- Top front member of a lapping machine's floor frame; a cast worktop rests on it.
- Datum: its outer left corner. x runs right along the front, y inward.
- Next members of the same frame meet it at x = 0, turning away by 45°, and at x = 1557.6 mm, turning by 90°.
- Four posts, 60 mm square, carry it from below at x = 62.6, 642.6, 1173.6 and 1527.6, all at y = 30.
- The worktop bears on it through three pads 60 mm across, at x = 157.6, 767.6 and 1407.6, y = 30. Each pad has an M10 thread open downward, and may press with 3 kN.
- A round basin behind it comes within 69 mm of the outer face.
- Indoors, with occasional splashes of water.
- 40 a year.

The rail is a beam over four posts, loaded at three points. The worst pad stands 125 mm from one post and 406 mm from the next: 3000 x 125 x 406 / 531 = 287 N m.

I take S235 square tube, 60 x 60 x 4 mm. At the screw holes its section modulus is still 11.5 cm³, so the stress is 25 MPa. The tube matches the posts and leaves 9 mm to the basin.

It is sawn to a 22.5° mitre on the left and 45° on the right, so that both corners close for welding. Each pad gets an 11 mm hole in the upper wall and an 18 mm hole straight below it in the lower wall. The screw's head and key pass through the lower one, and the head bears inside, on the upper wall. The tube is therefore not squeezed when the screw is tightened.

The part in build123d (millimetres):

```python
"""Front rail."""

from math import acos, cos, radians, sin, tan
from typing import NamedTuple
from build123d import *

CUT = Mode.SUBTRACT
LOW = (Align.CENTER, Align.CENTER, Align.MIN)
FLIP = Rot(180, 0, 0)


class Screws(NamedTuple):
    """A pattern of like screws; each seat lies under a head, with z pointing out of the work."""
    d: float
    length: float
    seats: list
    norm: str = "ISO4762"


def level(z):
    return Pos(0, 0, z)


def turn(angle):
    return Rot(0, 0, angle)


def pair(half, middle=0):
    return middle - half, middle + half


CLEARANCE = {3: 3.2, 4: 4.5, 5: 5.5, 6: 6.6, 8: 9, 10: 11, 12: 13.5, 16: 17.5}
CAP_HEAD = {4: (7, 3), 5: (8.5, 4), 6: (10, 5), 8: (13, 6), 10: (16, 8), 12: (18, 10), 16: (24, 14)}  # across, key
DECK_LEFT, DECK_RIGHT, DECK_HALF, DECK_CORNER = -915, 1150, 760, -450
SLANT = (DECK_HALF - DECK_CORNER) * cos(radians(45))
SIDES = {"front": (-90, DECK_HALF), "right": (0, DECK_RIGHT), "rear": (90, DECK_HALF),
         "rear left": (135, SLANT), "left": (180, -DECK_LEFT), "front left": (225, SLANT)}  # facing, distance from the spindle
FRAME_INSET = 30


def wall(side, along, z, inset):
    """A place on a side of the cabinet, inset from the deck's edge: x along it, y up, z outward."""
    facing, distance = SIDES[side]
    return turn(facing + 90) * Pos(along, inset - distance, z) * Rot(90, 0, 0)


def plan(inset):
    """The six corners of the cabinet; side k runs from corner k to the next."""
    slide, half = inset * tan(radians(22.5)), DECK_HALF - inset
    nose = DECK_HALF - (DECK_CORNER - DECK_LEFT) - slide
    return [(DECK_CORNER + slide, -half), (DECK_RIGHT - inset, -half), (DECK_RIGHT - inset, half),
            (DECK_CORNER + slide, half), (DECK_LEFT + inset, nose), (DECK_LEFT + inset, -nose)]


def member_at(side, z):
    """The start of a side's sill or rail; those at the rear are the front ones turned over."""
    if side.startswith("rear"):
        return level(z) * FLIP * member_at(side.replace("rear", "front"), 0)
    return Pos(*plan(FRAME_INSET)[list(SIDES).index(side)], z) * turn(SIDES[side][0] + 90)


TUBE = 60
TUBE_WALL = 4
TUBE_R = 6
TOP_Z = 900
RAIL_Z = TOP_Z - TUBE
RAIL_MID = RAIL_Z + TUBE / 2
TOP_FIX_X = (-280, 330, 970)
TOP_SCREWS = Screws(10, 20, [Pos(wall(side, x, TOP_Z - TUBE_WALL, FRAME_INSET + TUBE / 2).position) * FLIP for side, xs in
                             {"front": TOP_FIX_X, "rear": [-x for x in TOP_FIX_X], "right": (-590, 0, 590), "left": pair(80)}.items() for x in xs])


def about(place):
    """Within this, sizes are given in the machine's frame while the piece is built about its own origin, which lies at place."""
    return Locations(place.inverse())


def outline(points):
    """A face from corners (x, y) or (x, y, radius)."""
    corners = []
    for before, here, after in zip([points[-1], *points[:-1]], points, [*points[1:], points[0]]):
        p = Vector(*here[:2])
        if len(here) < 3 or not here[2]:
            corners.append((p,))
            continue
        a, b = (Vector(*before[:2]) - p).normalized(), (Vector(*after[:2]) - p).normalized()
        half = acos(a.dot(b)) / 2
        corners.append((p + a * here[2] / tan(half), p + (a + b).normalized() * here[2] * (1 / sin(half) - 1), p + b * here[2] / tan(half)))
    edges = []
    for corner, after in zip(corners, [*corners[1:], corners[0]]):
        if len(corner) == 3:
            edges.append(Edge.make_three_point_arc(*corner))
        if (after[0] - corner[-1]).length > 1e-6:
            edges.append(Edge.make_line(corner[-1], after[0]))
    return Face(Wire(edges))


def rectangle(xs, ys, r=0):
    return outline([(xs[0], ys[0], r), (xs[1], ys[0], r), (xs[1], ys[1], r), (xs[0], ys[1], r)])


def pad(sketch, start, end, plane=Plane.XY, mode=Mode.ADD):
    """Extrudes a sketch between two offsets of its plane."""
    add(extrude(plane.offset(start) * sketch, end - start, dir=plane.z_dir, mode=Mode.PRIVATE), mode=mode)


def disc(d, z0, z1, mode=Mode.ADD):
    with Locations((0, 0, z0)):
        Cylinder(d / 2, z1 - z0, align=LOW, mode=mode)


def drill(seats, d, depth, above=0):
    with Locations(*seats):
        disc(d, -depth, above, CUT)


def counterbore(screws):
    return CAP_HEAD[screws.d][0] + 2


def clear(screws, sunk=0):
    """Clearance holes, counterbored where the seats lie under the face."""
    drill(screws.seats, CLEARANCE[screws.d], screws.length)
    if sunk:
        drill(screws.seats, counterbore(screws), 0, sunk)


def box_tube(w, h, wall_t, start, end, plane=Plane.XY, r=TUBE_R):
    pad(rectangle(pair(w / 2), pair(h / 2), r), start, end, plane)
    pad(rectangle(pair(w / 2 - wall_t), pair(h / 2 - wall_t), r - wall_t), start, end, plane, CUT)


def frame_member(side, high):
    """A mitred tube along x, its outer face on y = 0."""
    k, local = list(SIDES).index(side), member_at(side, 0).inverse()
    outer, inner = plan(FRAME_INSET - 1), plan(FRAME_INSET + TUBE + 1)
    ends = [tuple((local * Pos(*p)).position)[:2] for p in (outer[k], outer[(k + 1) % 6], inner[(k + 1) % 6], inner[k])]
    with Locations((0, TUBE / 2, 0)):
        box_tube(TUBE, high, TUBE_WALL, ends[0][0], ends[1][0], Plane.YZ)
    pad(outline(ends), -high, high, mode=Mode.INTERSECT)


side = "front"

with BuildPart() as rail:
    frame_member(side, TUBE)
    with about(member_at(side, RAIL_MID)):
        clear(TOP_SCREWS, TUBE)

result = rail.part
```
